Each of a robot mower's two wheel drives has a moulded cover clamped flat against a steel motor plate, and rain or wet grass must not pass between them. The cover has a round opening of 43.6 mm with a recess around it, 50.4 mm in diameter and 1 mm deep. Inside the opening, the heads of the motor's screws reach a diameter of 42.6 mm. The joint is static and is opened only for repair. Supply 20,000 seals a year.

The joint is flat and does not move, so a flat ring die cut from EPDM sheet is enough; the rubber stands weather and water. An O-ring would need a moulded groove with two walls, while this recess has only an outer one.

The ring is 1.2 mm thick in a recess 1 mm deep. When cover and plate meet, it is squeezed by 0.2 mm, or 17%, and the hard faces set that squeeze, not the screws' torque.

Its bore is 43.6 mm, level with the opening and 0.5 mm clear of the screw heads all round. The outside is 50 mm, so it drops into the recess without stretching. That leaves a sealing face 3.2 mm wide, and the squeezed rubber can bulge a little at both edges.

CAD program (CadQuery, mm):

```python
"""Motor gasket."""

import cadquery as cq

GASKET = (43.6, 50, 1.2)


def sleeve(bore, d, length):
    return cq.Workplane("XY").circle(d / 2).circle(bore / 2).extrude(length)


result = sleeve(*GASKET)
```
